One pin on each side of a vacuum floor nozzle serves as the axle of a wheel and the hinge of the neck. Measured inward from the outer face of the outer cheek, it passes that cheek (0 to 3.2 mm), a wheel hub 22.4 mm long, an inner cheek (26 to 29 mm) and the neck's arm (30 to 33.7 mm), all with 5.2 mm holes; a flexible hose moves beyond 43 mm, and a web of the housing, fitted later, stands 1.8 mm outside the datum. The arm can load the pin with 125 N when the wand levers the head up. It works in dust and sometimes damp, is pushed in by hand from outside, and 600,000 are used a year.

The worst load sits on the overhanging end. From the middle of the inner cheek to the middle of the arm is 4.3 mm, so a 5 mm pin sees 125 × 4.3 / 12.3 = 44 MPa in bending, which is little for steel.

Low-carbon steel wire is cold headed, the quickest way to make a plain headed pin in this number, and zinc plated against damp.

The shank is 36 mm long, so it passes right through the arm with its full diameter and still ends well short of the hose. The head, 8 mm across and 1.5 mm high, stops against the outer cheek. With 0.3 mm left to the housing's web, the pin cannot work out, and needs no clip, thread or press fit. The inner end tapers over 1.5 mm to find four holes in a row.

CAD program (CadQuery, mm):

```python
"""Pivot pin."""

import cadquery as cq

PIN_D = 5
PIN_L = 36
PIN_HEAD = (8, 1.5)
PIN_POINT = (0.8, 1.5)


def pivot_pin_profile():
    r, head_r, head_h = PIN_D / 2, PIN_HEAD[0] / 2, PIN_HEAD[1]
    return [(0, -PIN_L), (r - PIN_POINT[0], -PIN_L), (r, PIN_POINT[1] - PIN_L), (r, 0), (head_r, 0), (head_r, head_h - 0.4), (head_r - 0.4, head_h), (0, head_h)]


result = (
    cq.Workplane("XZ")
    .polyline(pivot_pin_profile())
    .close()
    .revolve(360, (0, 0, 0), (0, 1, 0))
)
```
